A robot's vertical stage runs between two housing cheeks on four size 20 ball blocks, and the width over the blocks never quite equals the distance between the cheeks; this part makes up the difference, nominally 0.5 mm, behind each of the two right-hand blocks. A block's steel body is 50.5 x 44 mm with M5 threads 36 mm apart along the rail and 32 mm across, and its plastic end caps lie 1.5 mm lower. It passes up to 12.5 kN from block to cheek in oily air, and 600 are fitted a year.

What differs from robot to robot is thickness, so the part must come in steps without machining. Stainless shim stock does that: it is rolled to close thickness, and the fitter measures the stage and picks the sheet. Nominal is 0.5 mm. It needs no coating, which would add its own thickness.

The outline is the block's steel body, 50.5 x 44 mm. The end caps lie lower and carry nothing, so there is no use in covering them. Over that area 12.5 kN is only 5.6 MPa.

Four 5.5 mm holes match the block's threads. The block's own screws pass through them, so the shim cannot creep out, and it needs no fastening of its own. It is laser-cut and tumbled, because a burr would hold the block off its seat.

The part in CadQuery (millimetres):

```python
"""Block shim. Takes up what the width over the four blocks differs from the distance between the cheeks."""

import cadquery as cq

CLEAR = {3: 3.4, 4: 4.5, 5: 5.5, 6: 6.6, 8: 9, 10: 11, 12: 13.5, 16: 18}
RAIL_20 = dict(w=20, h=17.5, screw=5, hole=6, sink=8.5, top=30, bw=44, bl=77.5, steel=50.5, px=36, py=32, thread=5, deep=6)

BLOCK_SHIM = 0.5  # under the right blocks

result = (
    cq.Workplane("XY")
    .box(RAIL_20["steel"], RAIL_20["bw"], BLOCK_SHIM, centered=(True, True, False))
    .faces(">Z")
    .workplane()
    .rarray(RAIL_20["px"], RAIL_20["py"], 2, 2)
    .hole(CLEAR[5])
)
```
